A mower's rear hood is a folded 2 mm steel sheet, 1180 mm wide, that lies on two side walls. Between its bolted ends the side edges could lift and rattle. A small fixing at each side has to hold the hood's top down to the wall.

- A screw comes from outside through the 6 mm wall, which has a 7.6 mm hole: M6, 12 mm long under its head.
- The screw's axis lies 80 mm below the underside of the hood's top.
- The hood's top folds downward 27 mm behind that axis. The fixing must join the flat part, and come off with the hood.
- Nobody can reach inside to hold a nut.
- Load: 300 N upward, from a hand pulling at the edge.
- The hood is painted after the fixing is joined to it.

The yearly need is 600.

With no hand inside, the thread must belong to the fixing. It is a flat tab welded under the hood, which lies against the wall's inner face, and the M6 thread is tapped straight into it. In 6 mm plate the 12 mm screw passes the wall and fills the whole thread, one diameter long. That is plenty for 300 N, and saves a weld nut.

The foot is 46 mm long and centred on the screw. It ends 4 mm before the fold line, so the weld stays on flat sheet, and it spreads the pull along the thin hood. From there the tab narrows to an eye of 16 mm radius round the thread.

S355 plate welds well to the hood's mild sheet. The outline is laser cut, the hole drilled and tapped, and the tab tumbled before welding. The weld runs along the tab's inner side only, since the wall's top edge fills the corner on the outer side. The thread is plugged while the hood is painted.

The part in CadQuery (millimetres):

```python
"""Hood tab. Welded under the rear hood; the screw through the side wall goes into it. Drawn about the screw's axis, with y up and the foot at the top"""

import math

import cadquery as cq

PLATE = 6
SKIN = 2
TOP_Z = 574
HOOD_TAB_AT = (-468, 492)
HOOD_TAB_BASE = 46
EYE_R = 16
high = TOP_Z - SKIN - HOOD_TAB_AT[1]
base = HOOD_TAB_BASE
hole = 6

eye_x = EYE_R * math.cos(math.radians(192 + 156))
eye_y = EYE_R * math.sin(math.radians(192 + 156))

result = (
    cq.Workplane("XY")
    .moveTo(-eye_x, eye_y)
    .threePointArc((0, -EYE_R), (eye_x, eye_y))
    .lineTo(base / 2, high)
    .lineTo(-base / 2, high)
    .close()
    .moveTo(0, 0)
    .circle(hole / 2)
    .extrude(PLATE)
)
```
